- This part carries the posts onto which a workshop emulator plugs to load and debug a pump controller board. It is seldom used once the board is in service.
- Posts: 13, each 0.64 mm square, on a 2 x 7 grid of 2.54 mm. From the grid's centre on the board, place 6 at (-2.54, 1.27) stays empty. The tips are 8.5 mm above the board.
- Plug: 14 ways, from above, with way 6 blanked as its key. It needs at least 5.8 mm of free post.
- The posts must stay square and on pitch while they are soldered.
- Load: 13 N downwards when plugging.
- Air 0 to 50 °C; UL 94 V-0.
- Make 2,000 a year.

Only the workshop uses this connector, so a plain bar is enough and no shroud is needed. The plug's blanked way does the keying: the bar has no hole at place 6, and a plug put on reversed meets a post with its blank.

The bar is injection moulded in PBT-GF30 V0, which holds the pitch during soldering. It is 17.78 x 5.08 mm, one grid step for each way, and 2.54 mm high. That leaves 5.96 mm of free post against the 5.8 mm asked for, so the bar could be only 0.16 mm higher.

Thirteen holes, 0.60 mm square, grip the 0.64 mm posts over the full height and keep them upright. The bar lies flat on the board. The price of leaving out a shroud is that the posts are open to knocks, and nothing guides the plug until it meets them.

The model, in build123d:

```python
"""Emulator header."""

from build123d import *

BOARD_L = 220
PITCH = 2.54
POST = 0.64
TAIL = 3
POST_TIP = 0.15
GRIP = 0.04
WIRE_PITCH = 2.5
SIDE_PITCH = 2
SIDE_MOUTH = 8
MICRO_PITCH = 1.27
BAR_H, OPEN_POST_H = 2.54, 8.5
KEY_POST = ("Emulator header", 6)  # left out for the blanked way of a 14-way JTAG plug
POLES = 6
UNITS = {
    "Panel header": ("J2", 13, 2, PITCH, (48.9, 7.9), 180),
    "Debug header": ("J3", 5, 2, PITCH, (77, 20.8), 0),
    "Sensor header": ("J7", 8, 2, PITCH, (23, 174), 0),
    "Inverter header": ("J8", 10, 2, PITCH, (79.2, 196), 0),
    "Remote header": ("J9", 20, 2, PITCH, (57.3, 213.5), 0),
    "Power header": ("J1", 10, 1, WIRE_PITCH, (7.3, 17.2), -90),
    "Fan header": ("J4", 3, 1, WIRE_PITCH, (81, 5.3), 0),
    "Pump header": ("J5", 7, 1, WIRE_PITCH, (69.4, 135.5), 0),
    "Serial header": ("J10", 8, 2, SIDE_PITCH, (18.1, BOARD_L - SIDE_MOUTH), 180),
    "Monitor socket": ("J11", 6, 1, MICRO_PITCH, (3.4, 135.1), -90),
    "Emulator header": ("J6", 7, 2, PITCH, (86.5, 74), 90),
    "Amplifier socket": ("J12", 13, 2, PITCH, (27, 107.5), 0),
    "Option switch": ("SW1", POLES, 2, PITCH, (10.6, 47.3), -90),
}
ON_FLOOR = (Align.CENTER, Align.CENTER, Align.MIN)


def tails(name):
    """A unit's solder tails, about its own origin."""
    _, columns, rows, pitch, _, _ = UNITS[name]
    grid = [(at.position.X, at.position.Y) for at in GridLocations(pitch, pitch, columns, rows).local_locations]
    return [(x, PITCH * (k % 2 - 0.5)) for k, (x, _) in enumerate(grid)] if name == "Monitor socket" else grid


def make_posts(name, height, less=0):
    with BuildPart() as posts:
        with BuildSketch(Plane.XY.offset(-TAIL)):
            with Locations(*[at for way, at in enumerate(tails(name), 1) if (name, way) != KEY_POST]):
                Rectangle(POST - less, POST - less)
        extrude(amount=TAIL + height)
        chamfer(posts.edges().group_by(Axis.Z)[-1], POST_TIP)
    return posts.part


columns, rows = UNITS["Emulator header"][1:3]
posts = make_posts("Emulator header", OPEN_POST_H, GRIP)
with BuildPart() as bar:
    Box(columns * PITCH, rows * PITCH, BAR_H, align=ON_FLOOR)
    add(posts, mode=Mode.SUBTRACT)

result = bar.part
```
